The controls of a benchtop robot sit behind its column, under a removable hood. This part closes the hood's open side and lies between column and controls.

Datum: hood centre, seen from behind the robot, x right and y up, in mm.

- Column: 120.65 wide, flat, centred on x 0. M5 threads at (±45, 70.5) and (±45, −65.5); cable window 56 × 28, corner radius 8, at (0, 2.5).
- Two mounting rails lie behind the part and use the same four M5 screws.
- Hood: 168 × 281, about 2 kg, with M4 nuts at (±72, ±129). Its screws are driven from the column's side.
- Two panel sockets with M12 threads, at (−72, 12.5) and (−72, −13.5), face the front.
- Controls: about 1 kg. Indoors, dry.
- Quantity: 30 a year.

Nothing here needs a bend. The column already supplies a stiff flat face, so the part is a flat sheet of 1.9 mm steel, cut by laser with all its holes and powder coated.

The rails' screws pass through it into the column. The weight of the controls therefore goes straight to the column, and the sheet carries only the hood and the two sockets.

It measures 168 × 281 mm, like the hood, and stands out 23.7 mm on each side of the column. In these strips lie the four 4.5 mm hood holes, which a driver reaches from the front, and two 12.3 mm holes for the sockets. The cable window matches the column's, with the same 8 mm corner radii, so one edge strip can line both.

CAD program (FreeCAD, mm):

```python
"""Box plate. Drawn flat: its y is the robot's z."""

import FreeCAD as App
import Part
from FreeCAD import Vector

SHEET = 1.9
WINDOW, WINDOW_Z = (56, 28, 8), 606
BOX = (168, 140, 281)
BOX_Z = 603.5
HOOD_SCREWS = [(x, z) for x in (-72, 72) for z in (-129, 129)]
RAILS_Z = (674, 538)
RAIL_SCREW_X = 45
SOCKETS_AT = [(-72, 590), (-72, 616)]  # network and guard switch
CLEAR = {3: 3.4, 4: 4.5, 5: 5.5, 8: 9, 12: 13}


def rounded_plate(width, height, radius, y=0):
    box = Part.makeBox(width, height, SHEET, Vector(-width / 2, y - height / 2, 0))
    corners = [e for e in box.Edges if e.BoundBox.ZLength > SHEET / 2]
    return box.makeFillet(radius, corners)


def hole(x, y, radius):
    return Part.makeCylinder(radius, SHEET, Vector(x, y, 0))


plate = rounded_plate(BOX[0], BOX[2], 2)
cuts = [rounded_plate(*WINDOW, y=WINDOW_Z - BOX_Z)]
cuts += [hole(s * RAIL_SCREW_X, z - BOX_Z, CLEAR[5] / 2) for s in (-1, 1) for z in RAILS_Z]
cuts += [hole(x, z, CLEAR[4] / 2) for x, z in HOOD_SCREWS]
cuts += [hole(x, z - BOX_Z, 6.15) for x, z in SOCKETS_AT]

result = plate.cut(cuts)
Part.show(result)
```
